A robot welding torch has an exchangeable swan neck, whose copper collar must be pulled hard against the torch body's end face, because 250 A crosses that joint at 30% duty. Design the fastener that does it.

The body's end face is zero, forward positive. The body carries a male M30 × 1.5 thread from 0 back to −12 mm, a relief behind it, and a 31 mm shoulder at −15 mm. The neck's collar is 27 mm in diameter and reaches from 0 to 4 mm. Ahead of it the neck is 18 mm across. An insulating cover with a 34 mm bore, 20 mm deep, is pressed over your part and must not slip when turned. The neck's own spigot takes side loads. It runs warm; 400 a year.

A union nut pulls the collar evenly against the body and slides over the neck. Brass C360 cuts a clean thread and does not rust in the warm joint.

The nut is 21 mm long. Its rear end stops at −14 mm, 1 mm short of the body's shoulder, so it always tightens on the collar and never on the shoulder. The thread engages over nearly the full length of the body's thread.

A 3 mm front wall with an 18.5 mm hole passes the neck and bears on the collar over a ring 4.25 mm wide. Behind it a 28.4 mm bore clears the 27 mm collar.

The outside is 34.1 mm, which gives the cover a 0.1 mm press and leaves 2 mm of wall over the thread. A 9 mm knurled band keeps the cover from slipping when it warms. The nut is turned from bar, knurled, and threaded inside.

CAD program (FreeCAD, mm):

```python
"""Neck nut. Its front face is at z = 0, so the body's end face lies at z = -7. The knurled band, from z = -17 to -8, is not drawn."""

import FreeCAD as App
import Part
from FreeCAD import Vector


def turned(profile):
    """Revolves corners (diameter, z) about z."""
    points = [Vector(d / 2, 0, z) for d, z in profile]
    face = Part.Face(Part.makePolygon(points + points[:1]))
    return face.revolve(Vector(0, 0, 0), Vector(0, 0, 1), 360)


NECK_CUFF_D = 18
NECK_COLLAR = (-7, -3)

NUT_THREAD = 30
NUT_CORE = 28.4
NECK_NUT_PROFILE = [
    (33, -21),
    (34.1, -20),
    (34.1, -1),
    (33, 0),
    (NECK_CUFF_D + 0.5, 0),
    (NECK_CUFF_D + 0.5, NECK_COLLAR[1]),
    (NUT_CORE, NECK_COLLAR[1]),
    (NUT_CORE, -6),
    (NUT_THREAD, -6),
    (NUT_THREAD, -21),
]

result = turned(NECK_NUT_PROFILE)
Part.show(result)
```
